- A U-shaped steel cradle holds a brake actuator on one upright end and a master cylinder on the other. When the brake is on, a spring forces the two ends apart with 900 N. This part keeps them parallel, so that the push rod doesn't bind.
- The cradle: 4 mm sheet, 92 mm wide, 144 mm over its ends, which rise 82 mm. The push rod's axis lies 50 mm above its underside, midway across.
- Room: the spring between the ends is 56 mm across. Beside the cradle 10 mm are free.
- The force returns with every stop.
- Two go on each cradle, one a side, so 240 a year. The joint may be permanent.

Left alone, each end is a cantilever. 900 N × 46 mm bend its 92 x 4 mm root to about 170 MPa at every stop, and tilt it by half a degree. The cradle's base is the same sheet and bends under the same moment, which can add up to 1.6 degrees at each end. A tie between the ends on each side takes the force as plain tension instead.

The tie is a flat rectangle of 142 x 48 x 4 mm, laser-cut from mild steel and welded to the edges of both ends. It lies outside the cradle, so the spring keeps all its room. Its height is centred on the push rod's axis, so the pull doesn't bend it upward or downward. Each carries 450 N on 192 mm², just over 2 MPa; the depth is there to hold the ends square, not for strength.

It stops 1 mm short of each end's outer face, which leaves a step for the fillet.

The model, in CadQuery:

```python
"""Brake cheek. Ties the cradle's two ends together against the spring's push.

Drawn lying flat: x runs along the push rod, y is the height above the cradle's underside.
"""

import cadquery as cq

BRAKE_SPAN = 144
BRAKE_AXIS = 50
BRAKE_CRADLE_T = 4

result = (
    cq.Workplane("XY")
    .center(0, BRAKE_AXIS)
    .rect(BRAKE_SPAN - 2, 48)
    .extrude(BRAKE_CRADLE_T)
    .edges("|Z")
    .fillet(2)
)
```
